Where the 6 mm supply cord of a window cleaning robot enters the hollow foot of its handle, a part must close the gap round the cord and keep it off a metal edge. Taking the cord's upright axis and the foot's inner seat as datum, the seat is a round recess 14.9 mm across and 1.3 mm deep with a 6.8 mm cord hole in its floor; a 1 mm metal sheet, sloping at 48.5°, is fitted last from above, its outer face crosses the axis 17.9 mm above the seat, and its opening is 14.6 mm wide and 23.2 mm long down the slope. The hollow is free to 9 mm round the axis, the cord's pull is taken elsewhere, rain and detergent reach the part, and 100,000 a year are needed.

The cord bends and rubs here, so the part should be soft, and it has to stay put without a fastener. I mould it in TPE.

A column 14.6 mm across stands in the 14.9 mm seat and fills the sheet's opening across its width. Under the sheet, a sloping collar 17 mm across and 1.4 mm thick follows the 48.5° face. It is wider than the opening, so once the sheet is on, the grommet can't be pulled out. The collar's radius of 8.5 mm stays inside the 9 mm of free room.

The top stands 1.6 mm proud of the sheet, with its outer rim rounded by 0.8 mm, so the cord leans on soft material and not on the metal edge. The bore is 6.2 mm at the seat and widens by 1.5° a side to about 7.3 mm at the top. That lets the core pin out and gives the cord a little room to swing. The bore's mouth is rounded by 1.5 mm. Left sharp, it would be an edge of about 43° on its downhill side, where the cord bends over the slope, and the cord would wear it away.

CAD program (FreeCAD, mm):

```python
"""Cord grommet. Stands in a seat in the handle's foot; its collar lies under the trim, which is the sloping metal sheet.

Drawn in its place on the robot, with z = 0 on the window pane: the cord's axis stands at x = 0, y = -92.5, the floor of the
grommet's seat lies at z = 63.6 (GROMMET_BASE), and the sheet falls toward -y. SEAT_Z is the underside of the handle's foot."""

import math
import FreeCAD as App
import Part
from FreeCAD import Vector

HANDLE_TOP = 114
ARCH_R, KNEE_R, KNEE_Y, HANDLE_SLOPE = 900, 40, 49, 48.5
TRIM_T = 1
SEAT_Z = 62
FOOT_W = 41
CORD_Y = -92.5
CORD_D = 6
GROMMET_D = 14.6
GROMMET_BASE = SEAT_Z + 1.6


def polar(r, degrees, centre=(0, 0)):
    return centre[0] + r * math.cos(math.radians(degrees)), centre[1] + r * math.sin(math.radians(degrees))


def lean(height, degrees):
    return height * math.tan(math.radians(degrees))


KNEE_FROM = math.degrees(math.asin(KNEE_Y / ARCH_R))
KNEE_CENTRE = polar(ARCH_R - KNEE_R, 90 - KNEE_FROM, (0, HANDLE_TOP - ARCH_R))


def under_slope(depth, width=2 * FOOT_W, base=SEAT_Z - 30):
    """All that lies under the straight slope of the trim's face, beyond the knee, by more than depth."""
    y, z = polar(KNEE_R - depth, 90 - HANDLE_SLOPE, KNEE_CENTRE)
    toe = y + (z - base) / lean(1, HANDLE_SLOPE)
    x = -width / 2
    profile = Part.makePolygon([Vector(x, -y, z), Vector(x, -toe, base), Vector(x, -y, base), Vector(x, -y, z)])
    return Part.Face(profile).extrude(Vector(width, 0, 0))


base = GROMMET_BASE
foot = Vector(0, CORD_Y, base)
height = HANDLE_TOP - base

grommet = Part.makeCylinder(GROMMET_D / 2, height, foot).common(under_slope(-1.6))
top = max(grommet.Faces, key=lambda f: f.CenterOfMass.z)
grommet = grommet.makeFillet(0.8, top.Edges)

collar = Part.makeCylinder(GROMMET_D / 2 + 1.2, height, foot)
collar = collar.common(under_slope(TRIM_T).cut(under_slope(TRIM_T + 1.4)))
grommet = grommet.fuse(collar).removeSplitter()

bore_r = (CORD_D + 0.2) / 2
grommet = grommet.cut(Part.makeCone(bore_r, bore_r + lean(height, 1.5), height, foot))

top = max([f for f in grommet.Faces if isinstance(f.Surface, Part.Plane)], key=lambda f: f.CenterOfMass.z)
mouth = min(top.Wires, key=lambda w: w.Length)
grommet = grommet.makeFillet(1.5, mouth.Edges)  # the bore's mouth, where the cord bends and rubs

result = grommet
Part.show(result)
```
